Beginners fly a 63 g quadcopter into walls at about 1 m/s, and something light on each leg should keep the wall off the blades, yet come off by hand. The leg is egg-shaped: at the top of a small pip on its outboard side, the datum, it is an arc of 5.13 mm radius, 5.4 mm inboard of the rotor axis, joined by straight flanks to 2.13 mm corners centred 1.0 outboard and 1.1 to each side; it widens upward at 1° a side. The pip stands out 0.45 mm and widens upward from 1.7 to 1.9 mm. A round pod begins 4.3 mm up. The propeller sweeps 37.5 mm from the rotor axis, nowhere lower than 20 mm up. 120,000 a year.

It has to bend and recover, so it is moulded in PA6.

A ring 3.4 mm high with a 0.9 mm wall copies the leg's egg shape, so it can't turn. Pushed up from below, it snaps over the pip and wedges on the leg's taper; a firm pull brings it back.

Two spokes spread 47° to each side and rise from under the pod to a curved rim. The rim lies below the blades, and its apex is 46 mm from the rotor axis, 8.5 mm beyond the tips. The spokes are 2.6 mm wide and taper in depth from 3.0 mm at the ring, where a push bends them most, to 2.0 at the rim. Edges are rounded 0.5 mm.

This falls short of the aim. An estimated 3.6 N pushes the rim into the blade; over 8.5 mm at most that absorbs 15 mJ, of the 32 mJ that 63 g carries at 1 m/s. Heavier spokes would stop more but cost flight time.

CAD program (build123d, mm):

```python
"""Guard. Its ring goes up the leg and over the pip. It is a spring, which bends away from a knock.
The origin is on the rotor axis, 11.8 below the top of the pip; x points outboard and z up."""

import math
from build123d import *

SEAM = 21.5  # height of the seam, where the leg has the sizes given below
MODULE = 0.3
PINION_TEETH = 9
GEAR_TEETH = 27
CENTRES = MODULE * (PINION_TEETH + GEAR_TEETH) / 2
LEG_R, LOBE_R, LOBE_AT = 5.3, 2.3, (1.0, 1.1)  # radius of the inboard arc; radius of the outboard corners, and their centres from the rotor axis
LEG_DRAFT = 1
PIP_Z = 11.8
GUARD_RING_H, GUARD_RING_WALL, SPOKE_W, RIM_W = 3.4, 0.9, 2.6, 3.0
GUARD_SPAN, GUARD_END_R, GUARD_APEX_R = 47, 49.5, 46.0
GUARD_RISE = [(0, 13.5, 3.0), (4, 13.5, 3.0), (14, 14.4, 3.0), (26, 18.1, 2.9), (36, 23.5, 2.6), (42, 27.2, 2.3), (47, 29.3, 2.0), (54, 30.8, 2.0)]


def polar(r, angle):
    return r * math.cos(math.radians(angle)), r * math.sin(math.radians(angle))


def leg_plan(inset=0.0):
    """The egg-shaped section of a leg at the seam, about the rotor axis with +x outboard."""
    big, small, (x, y) = LEG_R - inset, LOBE_R - inset, LOBE_AT
    flank = math.degrees(math.atan2(y, x + CENTRES) + math.acos((LEG_R - LOBE_R) / math.hypot(x + CENTRES, y)))
    on_motor, on_lobe = Vector(-CENTRES, 0) + Vector(polar(big, flank)), Vector(x, y) + Vector(polar(small, flank))
    with BuildSketch() as plan:
        with BuildLine():
            RadiusArc((x + small, y), on_lobe, -small)
            Line(on_lobe, on_motor)
            mirror(about=Plane.XZ)
            ThreePointArc(on_motor, (-CENTRES - big, 0), (on_motor.X, -on_motor.Y))
            Line((x + small, y), (x + small, -y))
        make_face()
    return plan.face()


def leg_taper(inset, top, bottom, draft=LEG_DRAFT):
    """The leg's form between two heights, inset under its outside."""
    plan = leg_plan(inset + (SEAM - top) * math.tan(math.radians(LEG_DRAFT)))
    under = plan if plan.normal_at().Z < 0 else -plan
    return Solid.extrude_taper(Pos(0, 0, top) * under, (0, 0, bottom - top), draft)


def guard_bowl(low=None, high=None):
    """The bowl that spokes and rim lie in; or, if they are given, from low to high above its middle."""
    under, over = ([(r, z + (side * depth / 2 if lift is None else lift)) for r, z, depth in GUARD_RISE] for side, lift in ((-1, low), (1, high)))
    with BuildPart() as bowl:
        with BuildSketch(Plane.XZ):
            with BuildLine():
                Spline(under, tangents=[(1, 0), (1, 0.1)])
                Spline(over, tangents=[(1, 0), (1, 0.1)])
                Line(under[0], over[0])
                Line(under[-1], over[-1])
            make_face()
        revolve(axis=Axis.Z)
    return bowl.part.rotate(Axis.Z, 180)


def guard_plan(spoke, rim):
    end = Vector(polar(GUARD_END_R - RIM_W * rim, GUARD_SPAN)) + Vector(polar(SPOKE_W * (0.5 - spoke), GUARD_SPAN + 90))
    with BuildSketch() as plan:
        with BuildLine():
            ThreePointArc(end, (GUARD_APEX_R - RIM_W * rim, 0), (end.X, -end.Y))
            Polyline(end, (SPOKE_W * (spoke - 0.5) / math.sin(math.radians(GUARD_SPAN)), 0), (end.X, -end.Y))
        make_face()
        fillet(plan.vertices(), 3.5 - 2 * rim)
    return plan.face()


top = PIP_Z + GUARD_RING_H
with BuildPart() as guard:
    extrude(guard_plan(0, 0) - guard_plan(1, 1), 35, dir=(0, 0, 1))
    add(guard_bowl(), mode=Mode.INTERSECT)
    fillet([e for e in guard.edges() if math.hypot(*list(e @ 1 - e @ 0)[:2]) > 0.1], 0.5)
    add(leg_taper(-GUARD_RING_WALL, top, PIP_Z))
    add(leg_taper(0, top + 1, PIP_Z - 1), mode=Mode.SUBTRACT)

result = guard.part
```
